Close the top of a toy robot's gripper gearbox. x is forward and y left of the robot's middle, z above the floor, in mm.

The case ends at z 33, on the axis of a lengthwise motor (y -15, 20.1 across, 15.1 over its flats, x 7.2 to 32.2). The motor has a 6.1 boss at each end, two terminals that pass the rear wall 6.6 either side of its axis and up to z 34, and a worm 6 across that reaches x 44.3. The case has 1.92 pegs, 3 tall, at (7.6, -2.7) and (38.5, 18), and takes 2.6 x 18 screws at (43.8, 16.6), (9, 21.6), (36.3, -23.9) and (2.7, -15). All but the first also hold a 1.6 thick arm bracket, which lies on z 42.4 and is located by 2.4 holes at (9.5, 14.2) and (24, -23.9).

Gear pins of 2 mm end at z 40.8, at (39, -7.5) and (35, 4.9); their gears reach z 34.5 and 33.3. A clutch at (22.7, 10.5) is 19 across up to z 36; its upper part, 10.4 across, stands up through the lid. It is in place first. Body piers end at z 40 at (43.8, ±25), where screws clamp lid and bracket. The pins see about 7 N at most.

The lid is a tray in ABS, injection moulded. Its ceiling at z 40.6 just clears the motor's upper flat, and its roof is 1.8 mm thick.

The front peg enters a round seat and locates the lid. The rear one enters a short slot and only stops it from turning, so the pegs' distance is not critical. Two bosses reach down to 0.3 mm above the gears and keep them on their pins. The pins stand fast in the case, so their holes here are 2.2 mm and the lid drops on without a struggle. An 11.6 mm hole passes over the clutch.

Where no bracket lies under the first screw, a boss 1.6 mm high makes up its thickness, and all four screws can be alike. Two 2.3 mm pegs on top locate the bracket.

Ears 2.4 mm thick rest on the piers. They lie at the top, and the walls widen upward, so the mould parts there and needs no slide.

Left solid, two spots would be too thick: 4.3 mm beside the third screw and 4.1 mm above the rear peg, against walls of 1.4 mm and the roof's 1.8 mm. They would sink and slow the moulding. So the peg's slot goes up to z 40.6, as the front seat does, and a second slot as high, 1.6 mm wide at y -20.5 from x 33.7 to 38, hollows the other spot. It leaves 1.1 mm of wall toward the screw's hole and toward the worm, and 1.4 mm at its ends.

The corner by the third screw passes the right-hand pier, whose rear face is at x 39.8. If it reached x 39.77, it would have only 0.03 mm of room, and mouldings vary by more than that. So it ends at x 39.46, which leaves 0.34 mm. The case below has to pass the same pier: its designer is asked to draw its corner back by the same 0.3 mm.

The part in build123d (millimetres):

```python
"""Gripper lid."""

from math import acos, atan2, cos, degrees, dist, radians, sin, sqrt, tan
from build123d import *

WALL = 1.6
DRAFT = 1
LEAST_DRAFT = 0.6
CORNER, ROOT = 0.8, 0.4  # radii inside: between walls, and at the roots of ribs and bosses
PILOT_PLAY = 0.08  # of a peg that locates one moulding on another
PIN_ROOM = 0.2  # a gear's pin stands fast in its case, and has this room in the plate or lid that backs it
BIG = dict(d=2.6, pilot=2.1, clear=2.9, boss=5.4, well=5.5)  # tapping screws of the body
RIM_Z = 40
PIER = (43.8, 25)
PIERS = [PIER, (PIER[0], -PIER[1])]
MOTOR_D = 20.1
MOTOR_FLATS = 15.1
MOTOR_BOSS = 6.1
MOTOR_TAB = 6.6
MODULE = 0.5
PINION_Z = 10
GEAR_Z = 40
GEAR_W = 2.5
PINION_W = 3.3
PIN_D = 2
PEG_D = 2.4
GRIP_Z = 33
LID_Z = 42.4
CASE_WALL = 1.4
WORM_D = 5
WORM_WHEEL_Z = 20
WORM_PINION_Z = 12
CLUTCH_Z = 44
WORM_WHEEL, CLUTCH = (39, -7.5), (22.7, 10.5)
WORM_Y = WORM_WHEEL[1] - (WORM_D + MODULE * WORM_WHEEL_Z) / 2
GRIP_MOTOR_X = 32.2
MIDDLE_LOW = 27.5
CASE = [(5.6, -26.8, 1.6), (39.5, -26.8, 2.5), (39.4, -20, 0.5), (47.2, -20, 1.6), (47.2, 20, 3), (35, 20, 2), (30, 25, 3), (5.6, 25, 3)]  # the second corner clears the right-hand pier
CASE_SCREWS = [(43.8, 16.6), (9, 21.6), (36.3, -23.9), (2.7, WORM_Y)]
CASE_PEGS, LID_PEGS = [(7.6, -2.7), (38.5, 18)], [(9.5, 14.2), (24, -23.9)]
PINION_FLANGE = 10.4
CUT = Mode.SUBTRACT
SIDE_VIEW = Plane.XZ  # sketch x, z; depth is -y
FRONT_VIEW = Plane.YZ  # sketch y, z; depth is x


def slope(angle):
    return tan(radians(angle))


def polar(origin, length, angle):
    return origin[0] + length * cos(radians(angle)), origin[1] + length * sin(radians(angle))


def bearing(a, b):
    return degrees(atan2(b[1] - a[1], b[0] - a[0]))


def apex(a, from_a, b, from_b):
    """The point at these distances from a and b, to the left of the way from a to b."""
    base = dist(a, b)
    return polar(a, from_a, bearing(a, b) + degrees(acos((from_a**2 + base**2 - from_b**2) / (2 * from_a * base))))


def rect(x0, x1, y0, y1, r=0):
    return [(x0, y0, r), (x1, y0, r), (x1, y1, r), (x0, y1, r)]


def centred(x, y, length, width, r=0):
    return rect(x - length / 2, x + length / 2, y - width / 2, y + width / 2, r)


def slot(a, b, width):
    """A round-ended slot whose ends are centred on a and b."""
    way, corner = bearing(a, b), width / sqrt(2)
    return [(*polar(end, corner, way + turn), width / 2) for end, turn in ((a, 135), (a, 225), (b, -45), (b, 45))]


def outline(corners, inset=0, least=0.2):
    """The sketch of a polygon (x, y, corner radius), drawn in by inset."""
    points = [Vector(x, y) for x, y, _ in corners]
    hand = sum(a.cross(b).Z for a, b in zip(points, points[1:] + points[:1]))
    bends = []
    for k, here in enumerate(points):
        back, on = (points[k - 1] - here).normalized(), (points[(k + 1) % len(points)] - here).normalized()
        half, inward = acos(back.dot(on)) / 2, (back + on).normalized()
        moved = inset if on.cross(back).Z * hand > 0 else -inset
        tip, r = here + inward * (moved / sin(half)), corners[k][2] and max(corners[k][2] - moved, least)
        bends.append((tip + back * (r / tan(half)), tip + inward * (r / sin(half) - r), tip + on * (r / tan(half)), r))
    edges = []
    for (start, middle, end, r), following in zip(bends, bends[1:] + bends[:1]):
        if r:
            edges.append(Edge.make_three_point_arc(start, middle, end))
        if (following[0] - end).length > 1e-5:
            edges.append(Edge.make_line(end, following[0]))
    return Face(Wire(edges))


def pad(corners, z0, z1, draft=DRAFT, inset=0, on=Plane.XY, mode=Mode.ADD):
    """Extrudes an outline from z0 to z1. It narrows on its way by the draft; a negative draft widens it."""
    start = on.offset(z0) * outline(corners, inset)
    if not draft:
        return extrude(start, z1 - z0, dir=on.z_dir, mode=mode)
    return loft([start, on.offset(z1) * outline(corners, inset + abs(z1 - z0) * slope(draft))], ruled=True, mode=mode)


def pocket(corners, z0, z1, draft=DRAFT, inset=0, on=Plane.XY):
    pad(corners, z0, z1, draft, inset, on, CUT)


def turned(steps, at=((0, 0),), on=Plane.XY, mode=Mode.ADD):
    """Revolves a profile of (diameter, z), once at each place."""
    section = Face(Wire.make_polygon([(0, 0, steps[0][1]), *((d / 2, 0, z) for d, z in steps), (0, 0, steps[-1][1])]))
    solid = Solid.revolve(section, 360, Axis.Z)
    add([on.location * Pos(x, y) * solid for x, y in at], mode=mode)


def boss(at, d, z0, z1, draft=LEAST_DRAFT, on=Plane.XY, mode=Mode.ADD, root=0):
    """Bosses that are d across at their free end z1, and thicker at z0, where a root radius may join them to the floor."""
    foot, under = d + 2 * abs(z1 - z0) * slope(draft), z0 - (0.1 if z1 > z0 else -0.1)
    if not root:
        return turned([(foot, z0), (d, z1)], at, on, mode)
    section = outline([(0, under, 0), (foot / 2 + 1.5 * root, under, 0), (foot / 2 + 1.5 * root, z0, 0), (foot / 2, z0, root), (d / 2, z1, 0), (0, z1, 0)])
    add([on.location * Pos(x, y) * Solid.revolve(SIDE_VIEW * section, 360, Axis.Z) for x, y in at], mode=mode)


def hole(at, d, z0, z1, on=Plane.XY):
    turned([(d, z0), (d, z1)], at, on, CUT)


def seat(at, d, mouth, floor, on=Plane.XY):
    """Blind holes for pins and screws, with a lead-in."""
    lead = 0.3 if floor > mouth else -0.3
    turned([(d + 0.6, mouth), (d, mouth + lead), (d, floor)], at, on, CUT)


def bore(at, d, mouth, floor, on=Plane.XY):
    """Drafted holes with a lead-in, d across at their floor."""
    lead, wide = 0.3 if floor > mouth else -0.3, d + 2 * abs(floor - mouth) * slope(LEAST_DRAFT)
    turned([(wide + 0.6, mouth), (wide, mouth + lead), (d, floor)], at, on, CUT)


def peg(at, d, root, tip, on=Plane.XY, point=0.3):
    lead = point if tip > root else -point
    turned([(d, root), (d, tip - lead), (d - 2 * point, tip)], at, on)


def edges_at(part, level, axis=Axis.Z):
    return part.edges().filter_by(lambda edge: all(abs((edge @ t).dot(axis.direction) - level) < 0.01 for t in (0, 0.3, 1)))


def room(corners, floor, mouth, draft=LEAST_DRAFT, inset=0, r=CORNER):
    """A pocket that widens from its floor, which is rounded into its walls."""
    with BuildPart() as core:
        pad(corners, floor, mouth, -draft, inset)
        fillet(edges_at(core, floor), r)
    add(core.part, mode=CUT)


MIDDLE_GEAR = apex(CLUTCH, MODULE * (CLUTCH_Z + PINION_Z) / 2, WORM_WHEEL, MODULE * (GEAR_Z + WORM_PINION_Z) / 2)
GRIP_PIN_L, GRIP_PIN_Z = 16, 24.8
WORM_WHEEL_TOP = GRIP_Z + 1.5


def gearbox_plan():
    """The room inside: round the motor's two walls, and past the columns of screws and pegs."""
    r, rear, right, front, left = 0.9, CASE[0][0] + CASE_WALL, CASE[0][1] + CASE_WALL, CASE[4][0] - CASE_WALL, CASE[-1][1] - CASE_WALL
    face, flank, worm_side, nose_side = GRIP_MOTOR_X + 0.1, WORM_Y + MOTOR_D / 2 + 0.15, CASE[3][1] + CASE_WALL, CASE[4][1] - CASE_WALL
    (front_x, front_y), (rear_x, rear_y) = CASE_SCREWS[:2]
    (rear_peg_x, rear_peg_y), (front_peg_x, front_peg_y) = CASE_PEGS
    column, post = BIG["boss"] / 2, 2
    return [
        (rear, right, r), (face, right, r), (face, WORM_Y + 4.3, 0.3), (face + CASE_WALL, WORM_Y + 4.3, 0.3), (face + CASE_WALL, worm_side, r), (front, worm_side, r),
        (front, front_y - column, r), (front_x - column, front_y - column, 1.1), (front_x - column, front_peg_y - post, r), (front_peg_x - post, front_peg_y - post, 1.6),
        (front_peg_x - post, nose_side, r), (CASE[5][0] - 0.6, nose_side, 2), (CASE[6][0] - 0.6, left, 1.6),
        (rear_x + column, left, r), (rear_x + column, rear_y - column, 2.6), (rear, rear_y - column, r),
        (rear, rear_peg_y + post, r), (rear_peg_x + post, rear_peg_y + post, 1.6), (rear_peg_x + post, flank + 1.1, r), (25, flank + 1.1, 0.3), (25, flank, 0.3), (rear, flank, r)]


def gearbox_half(outside, inside, draft):
    """A tray from the motor's axis to its floor, with the motor's seat and the screw columns."""
    pad(CASE, GRIP_Z, outside, draft)
    x, y = CASE_SCREWS[-1]  # the column behind the motor
    pad([(x - 2.7, y - 2.7, 2.6), (CASE[0][0] + 0.7, y - 2.7, 0), (CASE[0][0] + 0.7, y + 2.7, 0), (x - 2.7, y + 2.7, 2.6)], GRIP_Z, outside, draft)
    room(gearbox_plan(), inside, GRIP_Z, inset=abs(GRIP_Z - inside) * slope(LEAST_DRAFT), r=CASE_WALL / 2)
    hole([(WORM_Y, GRIP_Z)], MOTOR_BOSS + 0.1, CASE[0][0] - 0.2, GRIP_MOTOR_X + 2, FRONT_VIEW)
    for side in (-1, 1):  # the motor's terminals
        pocket(centred(6, WORM_Y + side * MOTOR_TAB, 4, 2.6), GRIP_Z, GRIP_Z + (2 if inside > GRIP_Z else -2))


def pier_ear(x, y):
    return [(x - 4.6, y * 0.78, 0), (x + 3, y * 0.78, 0), (x + 3, y * 1.12, 2.9), (x - 4.6, y * 1.12, 2.9)]


ceiling = GRIP_Z + MOTOR_FLATS / 2 + 0.05
with BuildPart() as lid:
    gearbox_half(LID_Z, ceiling, -LEAST_DRAFT)
    for at, low in ((WORM_WHEEL, WORM_WHEEL_TOP + 0.3), (MIDDLE_GEAR, MIDDLE_LOW + GEAR_W + PINION_W + 0.3)):
        boss([at], 4.6, ceiling, low, root=ROOT)
        bore([at], PIN_D + PIN_ROOM, low, GRIP_PIN_Z + GRIP_PIN_L + 0.3)
    hole([CLUTCH], PINION_FLANGE + 1.2, ceiling, LID_Z)
    for x, y in PIERS:  # ears that the torso's screws clamp on the piers
        pad(pier_ear(x, y), RIM_Z, LID_Z, 0)
    boss(CASE_SCREWS[:1], BIG["boss"] - 0.4, LID_Z, LID_Z + WALL)
    peg(LID_PEGS, PEG_D - PILOT_PLAY, LID_Z, LID_Z + 2.8, point=0.5)
    bore(CASE_SCREWS, BIG["clear"] - 0.1, GRIP_Z, LID_Z + WALL)
    seat(CASE_PEGS[1:], PIN_D, GRIP_Z, ceiling)  # the front peg locates the lid; the rear one clocks it, in a slot
    peg_slot = slot(*(polar(CASE_PEGS[0], way * 0.2, bearing(*CASE_PEGS)) for way in (-1, 1)), PIN_D)
    pocket(peg_slot, GRIP_Z + 0.3, GRIP_Z + 3.5, 0)
    pocket(peg_slot, GRIP_Z + 3.5, ceiling, LEAST_DRAFT)  # above the peg it only hollows the column
    pocket(peg_slot, GRIP_Z + 0.3, GRIP_Z, -45)
    pocket(slot((34.5, -20.5), (37.2, -20.5), 1.6), GRIP_Z, ceiling, LEAST_DRAFT)  # hollows the corner between the third screw and the worm
    hole(PIERS, BIG["clear"], RIM_Z, LID_Z)

result = lid.part
```
